A drone's power tether must not pull on its electrical plug. Design the piece that is fixed to the tether and hands its pull to a carabiner under the hull.

- Tether: 4 mm across, with an aramid braid that can be potted. It runs on unbroken to the plug.
- Carabiner: wire 3.5 mm thick; it must swing freely.
- Pull: up to 41 N, in line with the carabiner. The piece must not twist under load.
- The slack tail to the plug leaves to one side, clear of the carabiner.
- Do not bend the tether tighter than 12 mm radius.
- Dragged over wet, dusty steel.
- 150 a year.

The pull has to run straight from carabiner to tether while the tail turns off sideways. That calls for a curved passage inside a small body, which laser sintering in PA12 makes directly.

A lug 13 mm wide and 6 mm thick has a 5.5 mm hole for the 3.5 mm wire. Beside the hole (13 − 5.5) × 6 = 45 mm² remain, so 41 N gives 0.9 MPa. A cone runs from the lug to the tether's exit, 20 mm from the hole and exactly in line with it, so the pull has no lever to twist the grip.

Inside, a 4.3 mm duct turns through 45° at 12 mm radius and comes out at the side. The braid is potted in it over about 15 mm: 41 / (π × 4 × 15) = 0.2 MPa in the bond.

CAD program (CadQuery, mm):

```python
"""Tether grip. The pull runs along x, from the carabiner's hole to the tether's exit; the unloaded tail to the plug leaves at the side."""

import math

import cadquery as cq

GLUE_PLAY = 0.3  # between a sintered face and what is bonded to it
GRIP_LUG = (13, 6, 5.5)
GRIP_CONE = (3.5, 6, 3.6)
GRIP_IN, GRIP_KNEE, GRIP_OUT, TETHER_D = (5, 0, 7), (12, 0, 0), (20, 0, 0), 4


def duct(d, radius):
    """The tether's way in the XZ plane, from the exit round the knee and out at the side."""
    (x_in, _, z_in), (x_knee, _, z_knee) = GRIP_IN, GRIP_KNEE
    bend = math.atan2(z_in - z_knee, x_knee - x_in)
    run = radius * math.tan(bend / 2)  # from the knee to either end of its arc
    path = (
        cq.Workplane("XZ")
        .moveTo(GRIP_OUT[0], GRIP_OUT[2])
        .lineTo(x_knee + run, z_knee)
        .tangentArcPoint((x_knee - run * math.cos(bend), z_knee + run * math.sin(bend)), relative=False)
        .lineTo(2 * x_in - x_knee, 2 * z_in - z_knee)
    )
    return cq.Workplane("ZY", origin=GRIP_OUT).circle(d / 2).sweep(path)


(d, t, hole), (start, root, tip) = GRIP_LUG, GRIP_CONE
way = duct(TETHER_D + GLUE_PLAY, 3 * TETHER_D)
lug = cq.Workplane("XZ").center(start / 2, 0).slot2D(start + d, d).extrude(t / 2, both=True)
cone = (
    cq.Workplane("XY")
    .polyline([(start, 0), (start, root), (GRIP_OUT[0], tip), (GRIP_OUT[0], 0)])
    .close()
    .revolve(360, (0, 0), (1, 0))
)
grip = (
    lug.union(cone)
    .cut(way)  # the tether's aramid braid is potted in here
    .cut(cq.Workplane("XZ").circle(hole / 2).extrude(t / 2, both=True))
)

result = grip
```
